- One common piece for five hinge pins of 30, 40 and 50 mm on a boom machine. It stops each pin from turning and from sliding through its hole.
- Every pin is of 42CrMo4 and ends in a spigot, 25 mm in diameter and 6 mm long, with a 1 mm chamfer at its end.
- The plate beside the pin has a hole of the pin's own diameter and a tapped M10 hole, 48 mm from the pin's centre.
- Friction in the bushes tries to turn the pin with up to 475 N·m.
- Two of the pins are greased through the middle of the spigot, which must stay open.
- Exposed to rain, and removed for service.
- 200 needed a year.

At a lever of 48 mm, 475 N·m puts 9.9 kN on the screw. In a 6 mm plate that is about 165 MPa of bearing pressure on a 10 mm screw, which S355 takes.

The outline is a drop. Its head has a radius of 30 mm, so it overlaps even the 50 mm hole by 5 mm all round and stops the pin from sliding in. The tail has a radius of 15 mm round an 11 mm screw hole.

The head's hole is 25.4 mm: it slips over the spigot and is welded there, so pin and keeper turn as one. The plate is as thick as the spigot is long, so the end is flush and the grease way stays clear.

The weld carries the whole 475 N·m at a radius of 12.5 mm, but a flush end has no corner for a fillet, and the spigot's chamfer alone gives a groove only 1 mm deep. That would mean about 480 MPa in shear, twice the 240 MPa or so that a weld in S355 may bear. So the hole's outer edge has a chamfer of 4 mm at 45°, which is filled with weld; even with 1 mm unfused at the root, the shear is then about 160 MPa. The pin's steel can crack if it is welded cold, so it is heated to 200–300 °C first and cools slowly.

It is laser cut flat, with no bend, and the hole's chamfer is then cut with a 90° countersink. Pin and keeper are zinc plated together after welding, which also covers the weld.

CAD program (FreeCAD, mm):

```python
"""Pin keeper."""

import FreeCAD as App
import Part
from FreeCAD import Vector
from math import acos, atan2, cos, degrees, dist, radians, sin

FLAG_T, FLAG_REACH, FLAG_SPIGOT = 6, 48, 25
SLIP = 0.2
WELD_GROOVE = 4  # chamfer round the spigot, filled with weld


def polar(r, angle, centre=(0, 0)):
    return Vector(centre[0] + r * cos(radians(angle)), centre[1] + r * sin(radians(angle)), 0)


def heading(a, b):
    return degrees(atan2(b[1] - a[1], b[0] - a[0]))


def lobes(*circles):
    """The outline that wraps circles (u, v, radius), given anticlockwise."""
    runs = []
    for a, b in zip(circles, [*circles[1:], circles[0]]):
        out = heading(a, b) - degrees(acos((a[2] - b[2]) / dist(a[:2], b[:2])))
        runs.append((polar(a[2], out, a), polar(b[2], out, b), out))
    edges = []
    for (start, end, out), (onward, _, next_out), c in zip(runs, [*runs[1:], runs[0]], [*circles[1:], circles[0]]):
        edges.append(Part.makeLine(start, end))
        edges.append(Part.Arc(end, polar(c[2], out + (next_out - out) % 360 / 2, c), onward).toShape())
    return Part.Face(Part.Wire(edges))


def keeper(head, tail, reach, t, hole):
    """The flag of a pin; one screw through its tail holds it to the plate."""
    flag = lobes((0, 0, head), (reach, 0, tail)).extrude(Vector(0, 0, t))
    flag = flag.cut(Part.makeCylinder(FLAG_SPIGOT / 2 + SLIP, t + 2, Vector(0, 0, -1)))
    return flag.cut(Part.makeCylinder(hole / 2, t + 2, Vector(reach, 0, -1)))


flag = keeper(30, 15, FLAG_REACH, FLAG_T, 11)
rim = [
    e for e in flag.Edges
    if isinstance(e.Curve, Part.Circle)
    and abs(e.Curve.Radius - (FLAG_SPIGOT / 2 + SLIP)) < 1e-4
    and abs(e.Curve.Center.z - FLAG_T) < 1e-4
]  # the hole's outer edge
flag = flag.makeChamfer(WELD_GROOVE, rim)

result = flag
Part.show(result)
```
